- Keeps a flipper's toothed belt from running off its pulley toward the arm. Yearly need: 12.
- Datum: the arm's outer face, z=0. The arm stands still while pulley and flange turn at up to 240 rpm.
- The pulley's toothed ring starts at z=4, with four M3 threads in its face on a 110 mm circle. The belt's edge runs at z=4.5.
- Belt on the pulley: its back is 64.8 mm in radius, its cleats reach 68.3 mm.
- A hub flange 54 mm across must pass through the middle at assembly.
- The floor is 71.8 mm below the axle.
- Sideways push of the belt: up to 88 N when the robot turns on the spot. Mud and water.

The belt's edge rubs here whenever the robot turns, so the flange is acetal, which slides well and ignores water. It is a flat ring, routed from sheet.

There are 4 mm between arm and pulley. A thickness of 3 mm leaves 1 mm of running gap, and countersunk M3 screws keep their heads out of it. The outside radius of 66 mm stands 1.2 mm above the belt's back, enough to hold its edge, and stays under the cleats, so the flange doesn't touch a flat floor. A 1 mm chamfer on the belt's side leads a wandering belt back in.

The 60 mm bore passes the hub with 3 mm all round.

The part in build123d (millimetres):

```python
"""Root flange. Here z=0 is its face toward the arm, which lies at z=1 from the brief's datum; z points to the pulley."""

import math
from build123d import *

CLEARANCE = {3: 3.4, 4: 4.5, 5: 5.5, 6: 6.6}
SUNK_HEAD = 2.24  # ISO 10642, times the thread
LEAD_IN = 0.5
HUB_FLANGE_D = 54
PULLEY_FLANGE = 3
ROOT_R = 66
RING_SCREW_R = 55


def polar(radius, degrees):
    return radius * math.cos(math.radians(degrees)), radius * math.sin(math.radians(degrees))


def bolt_circle(diameter, count, first=0, centre=(0, 0)):
    return [tuple(c + p for c, p in zip(centre, polar(diameter / 2, first + 360 * k / count))) for k in range(count)]


def on(z, points, up=True):
    """Places on the face at height z, which looks up or down."""
    return Locations(*[Location((x, y, z), (0 if up else 180, 0, 0)) for x, y in points])


def chamfered(profile):
    """A lathe profile (r, z) in which each corner with a third figure is chamfered by it."""
    points = []
    for k, (r, z, *size) in enumerate(profile):
        if not size:
            points.append((r, z))
            continue
        for other in (profile[k - 1], profile[(k + 1) % len(profile)]):
            share = size[0] / math.dist((r, z), other[:2])
            points.append((r + (other[0] - r) * share, z + (other[1] - z) * share))
    return points


def half_section(profile):
    return Face(Wire.make_polygon([(r, 0, z) for r, z in chamfered(profile)]))


def cut_round(profile):
    add(Solid.revolve(half_section(profile), 360, Axis.Z), mode=Mode.SUBTRACT)


def plain_hole(diameter, depth, edge=0):
    mouth = [(diameter / 2 + edge, 0), (diameter / 2, -edge)] if edge else [(diameter / 2, 0)]
    cut_round([(0, 0), *mouth, (diameter / 2, -depth), (0, -depth)])


def sunk_hole(thread, depth):
    plain_hole(CLEARANCE[thread], depth, (SUNK_HEAD * thread - CLEARANCE[thread]) / 2)


RING_SCREWS = bolt_circle(2 * RING_SCREW_R, 4)
ROOT_FLANGE_BORE = HUB_FLANGE_D + 6
RIM_CHAMFER = 1
ROOT_FLANGE_PROFILE = [(ROOT_FLANGE_BORE / 2, 0), (ROOT_R, 0, LEAD_IN), (ROOT_R, PULLEY_FLANGE, RIM_CHAMFER), (ROOT_FLANGE_BORE / 2, PULLEY_FLANGE)]

with BuildPart() as flange:
    revolve(half_section(ROOT_FLANGE_PROFILE), Axis.Z)
    with on(0, RING_SCREWS, up=False):
        sunk_hole(3, PULLEY_FLANGE)

result = flange.part
```
